- Upper half of a robot's mop gearbox, right over wet pads; 200,000 a year. Origin: midway between the spindles, on the joint with the case; x to the robot's left, y forward, heights upward.
- Case: R27.3 round (±68, 0). Screws, 2.2 mm: (−50, ±22.5), (50, −22.5), (±14.5, 29.4), (±95.3, 11).
- Bearings 13 × 5 at (±68, 0), standing on the joint.
- Gear pins Ø5 at (±24, 0), 3 high.
- Motor on top at (39.9, 22.8): pilot Ø6.4, two M3 screws 17 apart.
- Guide post Ø5 at (0, 21). The case holds it 6 below the joint; each pad must be able to rise or fall 3 to follow the floor.
- Lift: a 13 × 10 slider on an M4 screw at (0, 35) pushes up from 18 high, with 80 N if it stalls. The screw and the slider's two guides, 13.5 apart at y 30 to 40, stay on the chassis: the lid comes down 12 to 15, round the screw and between the guides.
- Room: 21 high at the post.

Gears and bearings sit across this joint, and the air under it is damp. Nylon would swell and shift the centres, so I mould the lid in PBT with 30 % glass.

The plate is 2 mm thick, with ribs 4 mm high on top. Bearing seats have 0.03 mm of play, so the lid slides over both bearings at once.

A tower rises to 21 mm, the full room, to put the upper guide eye far above the lower one. The eye is a slot, 5.25 mm wide and 7.8 long. The post meets its top edge first, 27 mm above the middle of the lower eye, where the draft leaves 1.36 mm of play to each side: 1.36 / 27 × 68 = 3.4 mm at a spindle, where 3 is needed. A slot 7.25 mm long would stop it at 2.7 mm.

The tower's head reaches over the slider as a lug, 3 mm thick. In a stall, 80 N at 8.9 mm bends a section 12.5 mm wide: 712 / 18.8 = 38 MPa, which the glass-filled PBT carries.

The lug must not stop the roll before the eye does. At the tower's full width it would have 0.4 mm to each side between the slider's guides, 24 mm above the lower eye: 0.4 / 24 × 68 = 1.1 mm at a spindle. A round 5.4 mm hole would leave the screw 0.7 mm to each side, which allows 0.7 / 27 × 68 = 1.8 mm. So I narrow the lug to 10.5 mm from y = 29 forward, and make its hole a slot, 7 mm long in x and 5.4 wide. Guides and screw then both have 1.5 mm to each side, which allows 1.5 / 27 × 68 = 3.8 mm, and the eye stops the roll first.

The narrowed lug bears 480 / 15.8 = 30 MPa. Beside the slot only 3.5 mm of its width is left, but there it carries just the half of the push that lies ahead, 40 N at 2.5 mm: 100 / 5.3 = 19 MPa.

CAD program (build123d, mm):

```python
"""Mop lid, drawn upside down: z points to the floor, and the joint with the case is at z = 46.5, so a height is 46.5 - z."""

import math
from build123d import *

SIDES = (-1, 1)  # right, left
DRAFT = 0.6
SHUT_OFF = 6  # the lean of an edge along which a mould's parting climbs
SLIP = 0.03  # play of a bearing's standing ring in a lid that is pushed over it
LEAD_IN = 0.4
FINE = 0.6
PINION = (FINE, 12, 0.3)
TIMING_WHEEL = (FINE, 80, 0)
MOP = (68, -90.5)
MOP_LID_Z = 44.5
MOP_SEAM = 46.5
MOP_CASE_R = (25.3, 27.3)
TIMING_X = 24
TIMING_Z = 47.2
TIMING_PIN_Z = (43.5, 61.5)
MOP_MOTOR_ANGLE = 55
MOP_SCREWS = [(-50, -22.5), (50, -22.5), (-50, 22.5), (-14.5, 29.4), (14.5, 29.4), (-95.3, 11), (95.3, 11)]
GUIDE_Y = 21
GUIDE = (5, 55)
GUIDE_EYES = ((25.5, 29.5), (50.5, 54.5))
GUIDE_ROLL = 1.275  # what the upper eye gains to each side, beyond the post's fit, to let the gearbox roll
TOWER_X = 101
LIFT_Y = 35
SLIDER_Z = (28.5, 33.5)
SPINDLE_ENDS = (41.5, 86)
MOUNTS = {"wheel": (3, 0.5, 17), "brush": (2, 0.4, 17), "roller": (2.5, 0.45, 16), "mop": (3, 0.5, 17)}
SMALL = (1.75, 2.5, 5)


def polar(r, angle, centre=(0, 0)):
    return centre[0] + r * math.cos(math.radians(angle)), centre[1] + r * math.sin(math.radians(angle))


def bearing_to(a, b):
    return math.degrees(math.atan2(b[1] - a[1], b[0] - a[0]))


def rect(x0, x1, y0, y1, r=0):
    with BuildSketch() as sketch:
        with Locations(((x0 + x1) / 2, (y0 + y1) / 2)):
            Rectangle(abs(x1 - x0), abs(y1 - y0))
        if r:
            fillet(sketch.vertices(), r)
    return sketch.sketch


def disc(r, *centres):
    with BuildSketch() as sketch:
        with Locations(*[tuple(c[:2]) for c in centres or [(0, 0)]]):
            Circle(r)
    return sketch.sketch


def poly(*corners):
    """A polygon; a third number rounds that corner."""
    points = [c[:2] for c in corners]
    turning = sum(a[0] * b[1] - a[1] * b[0] for a, b in zip(points, points[1:] + points[:1]))
    with BuildSketch() as sketch:
        Polygon(*(points if turning > 0 else points[::-1]), align=None)
        for x, y, r in (c for c in corners if len(c) == 3):
            fillet(sketch.vertices().sort_by_distance((x, y, 0))[0], r)
    return sketch.sketch


def hull(*circles):
    """A band drawn round circles (x, y, r), which are listed anticlockwise."""
    pairs = list(zip(circles, circles[1:] + circles[:1]))
    normals = [bearing_to(a, b) - math.degrees(math.acos((a[2] - b[2]) / math.dist(a[:2], b[:2]))) for a, b in pairs]
    with BuildSketch() as sketch:
        with BuildLine():
            for (a, b), start, end in zip(pairs, normals, normals[1:] + normals[:1]):
                Line(polar(a[2], start, a), polar(b[2], start, b))
                ThreePointArc(*[polar(b[2], start + (end - start) % 360 * f, b) for f in (0, 0.5, 1)])
        make_face()
    return sketch.sketch


def slot(length, width, at=(0, 0), turn=0):
    with BuildSketch() as sketch:
        with Locations(at):
            SlotOverall(length, width, rotation=turn)
    return sketch.sketch


def prism(sketch, z0, z1, draft=DRAFT, end=0):
    """The sketch, drawn at z0 and extruded to z1; it narrows by the draft, and end is the radius of its far edge."""
    solids = []
    for face in sketch.faces():
        solid = extrude(face if face.normal_at().Z > 0 else -face, abs(z1 - z0), taper=draft, mode=Mode.PRIVATE).solid()
        if end:
            solid = solid.fillet(end, solid.edges().group_by(Axis.Z)[-1])
        solids.append(Pos(0, 0, z0) * (solid if z1 > z0 else solid.mirror(Plane.XY)))
    return solids


def pad(sketch, z0, z1, draft=DRAFT, on=Plane.XY, mode=Mode.ADD, end=0):
    add([on * solid for solid in prism(sketch, z0, z1, draft, end)], mode=mode)


def pocket(sketch, z0, z1, draft=DRAFT, on=Plane.XY, end=0):
    pad(sketch, z0, z1, draft, on, Mode.SUBTRACT, end)


def revolved(*profile):
    """A profile of (r, z) corners, revolved about z."""
    return revolve(Plane.XZ * poly(*profile), Axis.Z, mode=Mode.PRIVATE).solid()


def spin(*profile, at=((0, 0),), mode=Mode.ADD):
    solid = revolved(*profile)
    add([Pos(*place[:2]) * solid for place in at], mode=mode)


def bosses(places, d, root, tip, draft=DRAFT, mode=Mode.ADD):
    """Round bosses, d across at the tip."""
    spin((0, root), (d / 2 + abs(tip - root) * math.tan(math.radians(draft)), root), (d / 2, tip), (0, tip), at=places, mode=mode)


def lead_in(places, d, mouth, bottom, depth=LEAD_IN):
    """The chamfer at the mouth of a bore."""
    deep = mouth + math.copysign(depth, bottom - mouth)
    spin((0, mouth), (d / 2 + LEAD_IN, mouth), (d / 2 + LEAD_IN - depth, deep), (0, deep), at=places, mode=Mode.SUBTRACT)


def holes(places, d, mouth, bottom, draft=0):
    bosses(places, d, mouth, bottom, draft, Mode.SUBTRACT)


def bores(places, d, mouth, bottom, draft=0):
    """Holes that take a pin, shaft or bearing."""
    holes(places, d, mouth, bottom, draft)
    lead_in(places, d, mouth, bottom)


def centres(a, b):
    """The centre distance of two gears."""
    return a[0] * ((a[1] + b[1]) / 2 + a[2] + b[2])


SPINDLES, TIMERS, TOWERS = [[(s * x, 0) for s in SIDES] for x in (MOP[0], TIMING_X, TOWER_X)]
MOP_MOTOR = polar(centres(PINION, TIMING_WHEEL), MOP_MOTOR_ANGLE, TIMERS[1])


def motor_screws(name, centre, turn):
    return [polar(MOUNTS[name][2] / 2, turn + a, centre) for a in (0, 180)]


def mop_outline(r):
    """Round the gears, with a bay for the motor's screws."""
    with BuildSketch() as sketch:
        add(hull(*[(x, y, r) for x, y in SPINDLES]) + disc(r - 13.3, MOP_MOTOR))
        fillet(sketch.vertices().filter_by_position(Axis.Y, r - 0.01, r + 0.01).filter_by_position(Axis.X, 0, MOP[0] - 1), MOP_CASE_R[1] + 1.5 - r)
    return sketch.sketch


(eye_top, eye_bottom), guide, pin_top = GUIDE_EYES[0], (0, GUIDE_Y), TIMING_PIN_Z[0] - 0.1
with BuildPart() as lid:
    pad(mop_outline(MOP_CASE_R[1]) + disc(2.8, *MOP_SCREWS[3:]), MOP_LID_Z, MOP_SEAM, 0)
    pad(rect(-60, 60, -0.8, 0.8) + [rect(-0.8, 0.8, -26, GUIDE_Y - 5), rect(-80, -6, GUIDE_Y - 4, GUIDE_Y - 2.4), rect(-44, 44, -20.8, -19.2)], MOP_LID_Z, MOP_LID_Z - 4)
    # The tower with the guide's upper eye, and its lug, which the lift's slider pushes up
    pad(rect(-7.2, 7.2, GUIDE_Y - 6.2, LIFT_Y + 5.8, 2.8), MOP_LID_Z + 0.5, eye_top, SHUT_OFF / 2)
    pocket(rect(-7.6, 7.6, GUIDE_Y + 5.1, LIFT_Y + 10), MOP_SEAM, SLIDER_Z[0])
    pocket(slot(9, 6.8, guide), MOP_SEAM, eye_bottom)
    pocket(slot(GUIDE[0] + 0.25 + 2 * GUIDE_ROLL, GUIDE[0] + 0.25, guide), eye_bottom, eye_top)
    pocket(slot(GUIDE[0] + 1 + 2 * GUIDE_ROLL, GUIDE[0] + 1, guide), eye_bottom, eye_bottom - 0.6, 35)
    # Between the slider's guides the lug is narrower, and its hole is a slot, so that neither guides nor screw stop the roll
    pocket(Sketch([rect(s * 5.2, s * 9, LIFT_Y - 6, LIFT_Y + 8, 1) for s in SIDES]), eye_top, SLIDER_Z[0] + 0.5)
    pocket(slot(7, 5.4, (0, LIFT_Y)), SLIDER_Z[0], eye_top, 0)
    pocket(slot(7.7, 6.1, (0, LIFT_Y)), SLIDER_Z[0], SLIDER_Z[0] - LEAD_IN, 45)
    # Seats for the bearings 686, the pins and the motor
    bosses(SPINDLES, 16.6, MOP_LID_Z, SPINDLE_ENDS[0] - 2, 2)
    bores(SPINDLES, 13 + SLIP, MOP_SEAM, SPINDLE_ENDS[0])
    holes(SPINDLES, 10, SPINDLE_ENDS[0], SPINDLE_ENDS[0] - 0.5)
    bosses(TIMERS, 8, MOP_LID_Z, pin_top - 1.6, 2)
    bosses(TIMERS, 9, MOP_SEAM, TIMING_Z - 0.2)
    bores(TIMERS, 5.1, TIMING_Z - 0.2, pin_top)
    bores([MOP_MOTOR], 6.5, MOP_LID_Z, MOP_SEAM)
    holes(motor_screws("mop", MOP_MOTOR, MOP_MOTOR_ANGLE + 90), 3.2, MOP_LID_Z, MOP_SEAM)
    holes(MOP_SCREWS, SMALL[1], MOP_LID_Z, MOP_SEAM)

result = lid.part
```
